Four filling heads of a bottling machine hang on one beam, which a single post carries at its middle.

- Datum: the post's axis, and its top z = 0; y runs rearward. The post is 30 mm square.
- Head mounts, 24 mm wide, stand at x = ±75 and ±225 with their feet at z = 20 and their fronts at y = -15.
- Each mount has two M4 threads in its foot, 6 mm either side of its middle, at y = -8.5. A pipe along the top blocks access from above.
- Four spring hangers lie against the front, at y = -15.
- Each head pushes up with as much as 67 N, 108 mm in front of the axis. Any one may take 150 N downward instead.
- Wet, washed daily.
- 300 a year.

The heads load the beam in bending and, being 108 mm in front, in torsion, so a closed section is the right one. I use 304 box, 30 x 20 x 1.5 mm: as deep as the post, and as high as the mounts need.

With 150 N on an end head, the moment at the post's edge is 150 x 210 = 31.5 N m, or about 36 MPa. The same push twists the beam with 16 N m, about 10 MPa in shear.

The M4 screws have to come from below, and long ones through the whole box would squeeze its thin walls together. So the lower wall has 7.5 mm holes that pass the screw heads, and the upper wall has 4.5 mm holes that they clamp on.

The tube is sawn to 487 mm, which leaves 6.5 mm beyond each end mount. Its ends stay open for caps.

The part in build123d (millimetres):

```python
"""Crossbar. Its origin is the middle of the bar, on the post's axis and 10 mm above the post's top."""

from build123d import *

HEADS, PITCH = 4, 150
HEAD_X = [PITCH * (i - (HEADS - 1) / 2) for i in range(HEADS)]
CLEAR = {4: 4.5, 5: 5.5, 6: 6.6}  # clearance holes by thread
COLUMN_Y = 108
CROSSBAR_L = 487
CROSSBAR_D = 30
CROSSBAR_H = 20
CROSSBAR_WALL = 1.5
CROSSBAR_R = 2
KEY_HOLE = 7.5
BLOCK_SCREW_X = 6
BLOCK_SCREW_Y = 99.5


def facing(at, normal, x_dir=None):
    """A place whose z axis stands out of a face."""
    return Location(Plane(origin=at, x_dir=x_dir, z_dir=normal))


def box_section(w, h, wall, radius, plane=Plane.XY):
    with BuildSketch(plane) as section:
        RectangleRounded(w, h, radius)
        RectangleRounded(w - 2 * wall, h - 2 * wall, radius - wall, mode=Mode.SUBTRACT)
    return section.sketch


BLOCK_SCREWS = [(x + side * BLOCK_SCREW_X, BLOCK_SCREW_Y - COLUMN_Y) for x in HEAD_X for side in (-1, 1)]

with BuildPart() as bar:
    extrude(box_section(CROSSBAR_D, CROSSBAR_H, CROSSBAR_WALL, CROSSBAR_R, Plane.YZ), amount=CROSSBAR_L / 2, both=True)
    with Locations(*[(x, y, CROSSBAR_H / 2) for x, y in BLOCK_SCREWS]):
        Hole(CLEAR[4] / 2, CROSSBAR_WALL + 1)
    with Locations(*[facing((x, y, -CROSSBAR_H / 2), (0, 0, -1)) for x, y in BLOCK_SCREWS]):
        Hole(KEY_HOLE / 2, CROSSBAR_WALL + 1)  # the screws go in through these

result = bar.part
```
